Four lead battery blocks have to be carried as one pack and dropped into a vehicle.

- Each block is 70 x 150 mm and 145 high and weighs 4.6 kg. They stand in a row at 71.5 pitch on a 10 mm foam mat.
- Along each long side a foam pad, 80 high and centred 60 above the underside, is squeezed to 5.5 mm.
- The terminals are on top and must stay well clear of metal.
- Two flat handle posts, 30 wide, are fixed upright at the middle of the long sides, from 10 above the underside.
- The pack's seat in the vehicle is 296 x 168 at its floor.
- One person lifts it; the whole pack may weigh 25 kg.
- Rainwater must run out.
- 120 a year.

The blocks alone weigh 18.4 kg, so the box has to be light. In 1.5 mm S235 it comes to about 1.6 kg. One cross-shaped blank is laser-cut and its four walls are folded up, with no tool of its own.

Outside it measures 292 x 164 mm, 2 mm less than the seat on every side. Inside, 161 mm takes the 150 mm blocks and both squeezed pads, and 289 takes the row of 284.5.

The long walls are 110 high. They back the pads, which end at 100, and give the handle posts 100 mm of overlap for their welds. The end walls are 88. With the mat, the blocks' tops stand at 156.5, so the steel ends 46 mm below them and away from the terminals.

The walls stop 3 mm short of each corner. That spares four corner welds, and the open corners drain the box.

CAD program (OpenSCAD, mm):

```openscad
// Crate. One blank with four walls folded up; the corners stay open and drain it.

$fn = 96;

pack_l = 292;
pack_w = 164;
crate_t = 1.5;
crate_side = 110;
crate_end = 88;
eps = 0.01;

module rounded_rect(x, y, r) {
    offset(r = r)
        square([x - 2 * r, y - 2 * r], center = true);
}

// Floor with a wall folded up at each end
module fold(span, high, length) {
    linear_extrude(height = length - 4 * crate_t, center = true)
        difference() {
            translate([0, high])
                rounded_rect(span, 2 * high, 2 * crate_t);
            translate([0, high])
                rounded_rect(span - 2 * crate_t, 2 * high - 2 * crate_t, crate_t);
            translate([-span / 2 - eps, high])
                square([span + 2 * eps, high + eps]);
        }
}

union() {
    rotate([90, 0, 90])
        fold(pack_w, crate_side, pack_l);
    rotate([90, 0, 0])
        fold(pack_l, crate_end, pack_w);
}
```
